- Job: hold up the middle of a 2.24 m laboratory table, once at the front and once at the rear. Heights are from the floor, depths from the table's nearest long face.
- Below: a rail 40 mm deep, its top at 203 mm. An open slot 8.2 mm wide runs along that top, 20 mm in, with room for an M8 button head behind its lips. A 7 mm hole for a key comes up through the rail here. A cross rail of the same height begins 40 mm in.
- Above: a table rail 80 mm deep, its underside at 775 mm. A counterbored 9 mm hole comes down through it 60 mm in; an M8 screw reaches 17.5 mm below the rail.
- Around its foot, a shelf leaves a notch 46 mm wide and 83 mm deep.
- Load: 2 kN downward. Dry laboratory, wiped clean.
- 50 a year.

The leg is a plain strut between two levels, so its length is 775 - 203 = 572 mm.

I saw it from 80 x 40 mm slotted profile in 6063-T6 and anodise it. The 80 mm side runs inward, so that the leg stands on both lower rails and fills the table rail's depth. It passes the shelf's notch with 3 mm at each side.

The section has about 1570 mm² of metal, so 2 kN gives 1.3 MPa. Strength doesn't set the size; the two screw positions do, 20 and 60 mm in, and they fall on the profile's two cores.

Both cores are tapped M8, 22 mm deep, at both ends. The upper screw enters by 17.5 mm and keeps 4.5 mm in hand. With the same taps at both ends, the leg can't be fitted upside down. The cores are extruded at 6.8 mm, the tapping size for M8, so nothing is drilled; tapping to a stop keeps the ends alike.

CAD program (CadQuery, mm):

```python
"""Middle leg. z runs up from its foot, 203 above the floor; x runs inward from its middle, 40 from the table's nearest long face."""

import cadquery as cq

P, P_CORNER, CORE = 40, 3, 6.8
SLOT, LIP, SLOT_WIDE, SLOT_DEEP, SLOT_FLOOR = 8.2, 4.5, 20, 12.2, 10
CASTOR_H, CASTOR_PLATE = 105, 18
LEG_Z = CASTOR_H + CASTOR_PLATE
SHELF_Z = LEG_Z + 2 * P
TABLE_Z = 815
SIDES = (-1, 1)
TAP, TAP_DEPTH = 8, 22

length = TABLE_Z - P - SHELF_Z
wide = 2 * P
cores = [(-P / 2, 0), (P / 2, 0)]

# 80 x 40, with its long side on x
leg = cq.Workplane("XY").rect(wide, P).extrude(length).edges("|Z").fillet(P_CORNER)

half = [(0.0, SLOT / 2), (LIP, SLOT / 2), (LIP, SLOT_WIDE / 2), (SLOT_DEEP - (SLOT_WIDE - SLOT_FLOOR) / 2, SLOT_WIDE / 2), (SLOT_DEEP, SLOT_FLOOR / 2)]
slot = cq.Workplane("XY").polyline([(deep, -across) for deep, across in half] + half[::-1]).close().extrude(length)
mouths = [(x, -side * P / 2, 90 * side) for x, _ in cores for side in SIDES] + [(-wide / 2, 0, 0), (wide / 2, 0, 180)]
for x, y, angle in mouths:
    leg = leg.cut(slot.rotate((0, 0, 0), (0, 0, 1), angle).translate((x, y, 0)))

cavity = (
    cq.Workplane("XY")
    .polyline([(-12, -4), (-6.5, -10), (-6.5, -15.5), (6.5, -15.5), (6.5, -10), (12, -4), (12, 4), (6.5, 10), (6.5, 15.5), (-6.5, 15.5), (-6.5, 10), (-12, 4)])
    .close()
    .extrude(length)
)
leg = leg.cut(cavity)
leg = leg.cut(cq.Workplane("XY").pushPoints(cores).circle(CORE / 2).extrude(length))

# the cores are tapped at both ends
for z in (0, length - TAP_DEPTH):
    leg = leg.cut(cq.Workplane("XY", origin=(0, 0, z)).pushPoints(cores).circle(TAP / 2).extrude(TAP_DEPTH))

result = leg
```
